This is one blade of a two-bladed folding propeller for an inspection quadcopter. It turns anticlockwise seen from above, directly on the motor, at up to 6,000 rpm. The pair must then lift 31 N.

The blade swings on a steel bush, 5 mm outside, that stands parallel to the shaft and 22 mm from it. Washers of 10 mm diameter lie above and below the root, which has 6.3 mm of height between them. One is soft and gives friction, so the blade stays where it is folded by hand; in flight it must straighten by itself. The next rotor's shaft is 505 mm away, so keep the disc under 480 mm.

Blades are paired by weight, so they must repeat closely. Use is indoors and in dry weather. Yearly need: 600 of this hand.

Repeatable weight and a twisted, thin section both point to moulding, and 600 a year carries a small mould. I use nylon with 30 per cent glass.

The blade reaches 228 mm from the shaft. Its chord grows to 36 mm at mid-span and shrinks to a narrow tip. Pitch falls from 18 degrees near the root to 6 at the tip, as the speed rises outward. The section is flat below, and 0.9 mm thick at its edges over the outer part, so that the mould fills.

The blade weighs about 18 g, with its centre 107 mm out. At 628 rad/s it pulls with 0.018 x 0.107 x 628² = 760 N or so. The neck, 10 mm wide and about 4 mm thick, sees some 19 MPa from that. Lift adds bending, which the pull partly straightens; this needs a spin test. A 0.6 mm radius blends the neck into the eye.

The eye is 12 mm across, drafted from its middle, with a 5.25 mm hole that turns freely on the bush.

The part in build123d (millimetres):

```python
"""Blade CCW."""

import functools
import math
from build123d import *

HINGE_R, PROP_R = 22, 228
HUB_T = 5.5
ROOT_D = 12
ROOT_BLEND = 0.6  # between a blade's neck and its eye
BUSH_L = 10
HINGE_HOLE = 5.25
BUSH_SEAT_L = 1.5
WASHER_T = 1
FRICTION_T, FRICTION_SQUEEZE = 1.5, 0.3  # silicone washer above the root: 0.1 N m, six times the blade's weight
STRAP_Z = HUB_T - BUSH_SEAT_L + BUSH_L
ROOT_H = STRAP_Z - HUB_T - WASHER_T - FRICTION_T + FRICTION_SQUEEZE
BLADE_ROWS = [  # radius, leading edge, trailing edge, pitch angle, thickness at the edges, camber
    (24, 5, -5, 0, 3.8, 0.4), (33, 5.5, -6, 6, 3.4, 0.7), (45, 8.2, -11.2, 15, 2.1, 1.8), (62, 11.5, -17, 18, 1.1, 2.5),
    (85, 14, -21, 15, 0.9, 2.6), (115, 14, -22, 12, 0.9, 2.2), (150, 12, -20, 9.5, 0.9, 1.8), (185, 8.5, -16, 8, 0.9, 1.2),
    (208, 4.5, -12.5, 7, 0.9, 0.8), (221, 0.5, -9.5, 6.5, 0.9, 0.4), (PROP_R, -4, -7.5, 6, 0.9, 0.1)]
CENTRE = [(0, 0)]
CUT = Mode.SUBTRACT


def rod(d, a, b, spots=CENTRE, plane=Plane.XY, mode=Mode.ADD):
    with Locations(*[plane.location * Pos(u, v, (a + b) / 2) for u, v in spots]):
        Cylinder(d / 2, abs(b - a), mode=mode)


def bore(d, a, b, spots=CENTRE, plane=Plane.XY):
    rod(d, a, b, spots, plane, CUT)


def cone(d0, a, d1, b, spots=CENTRE, plane=Plane.XY, mode=Mode.ADD):
    low, high = (d0, d1) if a < b else (d1, d0)
    with Locations(*[plane.location * Pos(u, v, (a + b) / 2) for u, v in spots]):
        Cone(low / 2, high / 2, abs(b - a), mode=mode)


def blade_section(radius, lead, trail, angle, edge, camber):
    """A flat-bottomed aerofoil across the blade, with the hinge at x = 0."""
    at = lambda part, lift: Vector(radius - HINGE_R, y := lead + (trail - lead) * part, y * math.tan(math.radians(angle)) + lift)
    back = [at(part, edge / 2 + camber * rise) for part, rise in ((0, 0), (0.1, 0.62), (0.33, 1), (0.65, 0.68), (1, 0))]
    corners = [back[-1], at(1, -edge / 2), at(0, -edge / 2), back[0]]
    return Wire([Edge.make_spline(back, parameters=[0, 0.1, 0.33, 0.65, 1]), *(Edge.make_line(a, b) for a, b in zip(corners, corners[1:]))])


@functools.cache
def make_blade_ccw():
    with BuildPart() as blade:
        for s in (1, -1):
            cone(ROOT_D, 0, ROOT_D - 0.2, s * ROOT_H / 2)
        add(Solid.make_loft([blade_section(*row) for row in BLADE_ROWS]))
        fillet(blade.edges(Select.NEW), ROOT_BLEND)
        bore(HINGE_HOLE, -ROOT_H, ROOT_H)
    return blade.part


result = make_blade_ccw()
```
